We need a blade that blocks a beam of excitation light and swings 33° out of it. Datum: the pivot's axis, x toward the beam.

The beam comes through a 13 mm hole centred at x = 24, and the blade must stay at least 0.5 mm behind the hole's face. It sits on a brass gear's 7.9 mm spigot, against a 12 mm shoulder 1.6 mm behind that face, and must be fixed to it for good. Two 2 mm stop pins stand at radius 15, at −15.5° and +48.5°. A return spring hooks on a 2 mm grooved pin that the blade carries at (1, −14). 80 a year.

A flat 1 mm blade against the shoulder leaves 0.6 mm to the hole's face, so one laser-cut profile does it. C260 brass sheet solders to the gear, which makes the joint free of play. Tumbling clears the edges.

- The disc is 14 mm across and overlaps the hole by 0.5 mm all round. Swung 33°, its centre is 2 × 24 × sin 16.5° = 13.6 mm from the hole's, against 13.5 for the two radii. The beam is just clear, so a larger disc would clip it.
- The stem is 6 mm wide. The pins' faces stand 15 × sin 15.5° − 1 = 3 mm from its centreline at each end of the swing.
- The hub is 13 mm across with an 8 mm hole, and covers the gear's shoulder.
- A 6 mm tail carries the spring's pin in a 1.98 mm hole, a light press. A laser holds a hole only to about ±0.05 mm, but the pin's grooves swell it to about 2.15 mm, so it grips even in a hole of 2.03 and needs no reamer.

The part in build123d (millimetres):

```python
"""Shutter blade."""

import math
from functools import cache
from build123d import *

CUT = Mode.SUBTRACT
FINE_PIN_HOLE = 1.98  # 0.02 under the 2 mm pin that is pressed in
SHUTTER_REACH, SHUTTER_HOLE = 24, 13


def shape(points):
    """A flat outline through corners (u, v) or (u, v, radius)."""
    with BuildSketch() as sketch:
        with BuildLine():
            Polyline(*[p[:2] for p in points], close=True)
        make_face()
        for u, v, radius in (p for p in points if len(p) == 3 and p[2]):
            fillet(sketch.vertices().sort_by_distance((u, v, 0))[0], radius)
    return sketch.sketch


def corners(us, vs, radius=0):
    return [(us[0], vs[0], radius), (us[1], vs[0], radius), (us[1], vs[1], radius), (us[0], vs[1], radius)]


SHUTTER_SPRING = ((1, -14), (-27, -14))  # on the blade's tail and on the bracket; it pulls the blade shut
BLADE_Z = (0.6, 1.6)  # close behind the hole, before the beam spreads


@cache
def make_shutter_blade():
    with BuildPart() as blade:
        with BuildSketch(Plane.XY.offset(BLADE_Z[0])):
            Circle(6.5)
            add(shape(corners((0, SHUTTER_REACH), (-3, 3))))
            with Locations((SHUTTER_REACH, 0)):
                Circle(SHUTTER_HOLE / 2 + 0.5)
            tail = Vector(SHUTTER_SPRING[0])
            with Locations(tail / 2):
                SlotCenterToCenter(tail.length, 6, math.degrees(math.atan2(tail.Y, tail.X)))
            Circle(4, mode=CUT)
            with Locations(tail):
                Circle(FINE_PIN_HOLE / 2, mode=CUT)
        extrude(amount=BLADE_Z[1] - BLADE_Z[0])
    return blade.part


result = make_shutter_blade()
```
